Sliding jaw that carries a finger on a three-jaw air gripper; 6,000 a year.

Heights from the slot floor, radii from the axis. The slot is 14.4 wide, 6.00 high, 8.00 wide above, and ends near radius 25. The jaw moves 4.2 mm inward from open, towards two others at 120°. A cover lies 9.5 to 10.5 up, notched 8.5 wide from radius 7.

A T-shaped cam drives it both ways. With the jaw open, its 45° back crosses radius 9 at height 8.26 and falls outward. Its flange is 5.6 wide and 2.3 thick, its web 2.8.

The finger needs an 8 h9 seat, two M4 threads 11 apart and a 2 mm key midway. It takes 104 N, 30 mm above the seat. The cam may pull with 508 N or push with 563. Open jaws must stay inside radius 37.5. Our wheels cannot grind inside small grooves.

Sliding faces must be hard and accurate, while threads and grooves are easiest to cut soft. So the jaw is milled and tapped in 16MnCr5, case-hardened, then ground on its guides and finger pads.

The foot is ground to 5.97 and the rib to 7.97, which leaves 0.03 mm of play. The rib also meets 8 h9 for the finger. A length of 24 mm keeps about 16 mm of foot in the slot when open, to resist the tilt.

The nose starts at radius 9, so closed jaws miss each other by about 1.7 mm. It is only 9.2 high for its first 4 mm and passes under the cover.

The T groove stays as milled: 6 wide and 2.4 deep, with a 3.2 throat. That gives the cam 0.1 mm of play, which the air takes up. Its lips are 2.3 thick. Almost 3 mm of steel separates the groove from the inner finger hole.

The model, in FreeCAD:

```python
"""Jaw. Origin: under the nose, on the sole; x points outward."""

import FreeCAD as App
import Part
from FreeCAD import Vector
from math import radians, tan

PITCH = {2: 0.4, 4: 0.7, 5: 0.8}
DRILL_POINT = 140
THREAD_SINK = 1.1               # countersink of a tapped hole, times its size
RIB_W, FOOT_W, FOOT_H = 8, 14, 6                # the rib is the 8 h9 finger face
GUIDE_PLAY = 0.03                               # the jaws are ground to the coated slots, so the play comes off the jaw
JAW_RIB_W, JAW_FOOT_H = RIB_W - GUIDE_PLAY, FOOT_H - GUIDE_PLAY
JAW_L, JAW_H = 24, 13.5
NOSE_L, NOSE_H = 4, 9.2
JAW_CORNER_R, JAW_EDGE = 0.5, 0.25
KEY_X, KEY_W, KEY_DEPTH = (NOSE_L + JAW_L) / 2, 2, 2.5  # 2 H9 slot for the finger's key
FINGER_PITCH = 11
FINGER_HOLES = (KEY_X - FINGER_PITCH / 2, KEY_X + FINGER_PITCH / 2)
FINGER_THREAD = 4
FINGER_THREAD_L, FINGER_DRILL_L = 6, 8
CAM_SLOPE = 45                                  # jaw travel equals piston travel
ROOF_H = 8.3                                    # where the roof leaves the nose
GROOVE_W, GROOVE_H = 6, 2.4
THROAT_W, LIP_T = 3.2, 2.3
LIP_END = GROOVE_H + 0.4                        # down the slope, where the lips start with a blunt end


def point_length(d):
    return d / 2 / tan(radians(DRILL_POINT / 2))


def roof_plane(nose_r, depth=0):
    """The roof of a cam groove: x runs down the slope, z points away from the roof, into the wedge."""
    rotation = App.Rotation(Vector(0, 1, 0), CAM_SLOPE) * App.Rotation(Vector(1, 0, 0), 180)
    return App.Placement(Vector(nose_r, 0, ROOF_H) + rotation.multVec(Vector(0, 0, depth)), rotation)


def roof_box(length, width, height, depth=0):
    """A box centred on the roof's origin, from the given depth on into the wedge."""
    box = Part.makeBox(length, width, height, Vector(-length / 2, -width / 2, 0))
    return box.transformed(roof_plane(0, depth).toMatrix())


def rounded_block(width, height, z):
    """A block as long as the jaw, with rounded upright edges."""
    block = Part.makeBox(JAW_L, width, height, Vector(0, -width / 2, z))
    upright = [e for e in block.Edges if e.BoundBox.ZLength > height / 2]
    return block.makeFillet(JAW_CORNER_R, upright)


def tapped_hole(d, thread_l, drill_l, sink_d=None):
    """A blind thread from z = 0 down, with its countersink and the tap drill's point."""
    core, sink = (d - PITCH[d]) / 2, ((sink_d or THREAD_SINK * d) - d) / 2
    profile = [(0, 0), (0, -drill_l - point_length(2 * core)), (core, -drill_l), (core, -thread_l),
               (d / 2, -thread_l), (d / 2, -sink), (d / 2 + sink, 0), (0, 0)]
    face = Part.Face(Part.makePolygon([Vector(x, 0, z) for x, z in profile]))
    return face.revolve(Vector(0, 0, 0), Vector(0, 0, 1), 360)


finger_hole = tapped_hole(FINGER_THREAD, FINGER_THREAD_L, FINGER_DRILL_L)

jaw = rounded_block(FOOT_W, JAW_FOOT_H, 0)
jaw = jaw.makeChamfer(JAW_EDGE, [e for e in jaw.Edges if e.CenterOfMass.z < 0.01])
for y in (-FOOT_W / 2, FOOT_W / 2):
    corners = [(JAW_EDGE, 0), (0, JAW_EDGE), (-JAW_EDGE, 0), (0, -JAW_EDGE), (JAW_EDGE, 0)]
    notch = Part.Face(Part.makePolygon([Vector(0, y + dy, JAW_FOOT_H + dz) for dy, dz in corners]))
    jaw = jaw.cut(notch.extrude(Vector(JAW_L, 0, 0)))
jaw = jaw.fuse(rounded_block(JAW_RIB_W, JAW_H - JAW_FOOT_H, JAW_FOOT_H)).removeSplitter()

# nose step and key slot, which leave the two finger pads
jaw = jaw.cut(Part.makeBox(2 * NOSE_L, FOOT_W, JAW_H, Vector(-NOSE_L, -FOOT_W / 2, NOSE_H)))
jaw = jaw.cut(Part.makeBox(KEY_W, FOOT_W, KEY_DEPTH,
                           Vector(KEY_X - KEY_W / 2, -FOOT_W / 2, JAW_H - KEY_DEPTH)))
jaw = jaw.makeChamfer(JAW_EDGE, [e for e in jaw.Edges if e.CenterOfMass.z > JAW_H - 0.01])
for x in FINGER_HOLES:
    jaw = jaw.cut(finger_hole.translated(Vector(x, 0, JAW_H)))

# sloping T groove for the cam
jaw = jaw.cut(roof_box(2 * JAW_L, GROOVE_W, GROOVE_H))
jaw = jaw.cut(roof_box(2 * JAW_L, THROAT_W, LIP_T, GROOVE_H))
jaw = jaw.cut(roof_box(2 * LIP_END, 2 * FOOT_W, LIP_T, GROOVE_H))
jaw = jaw.cut(roof_box(2 * JAW_L, 2 * FOOT_W, FOOT_H, GROOVE_H + LIP_T))

result = jaw.removeSplitter()
Part.show(result)
```
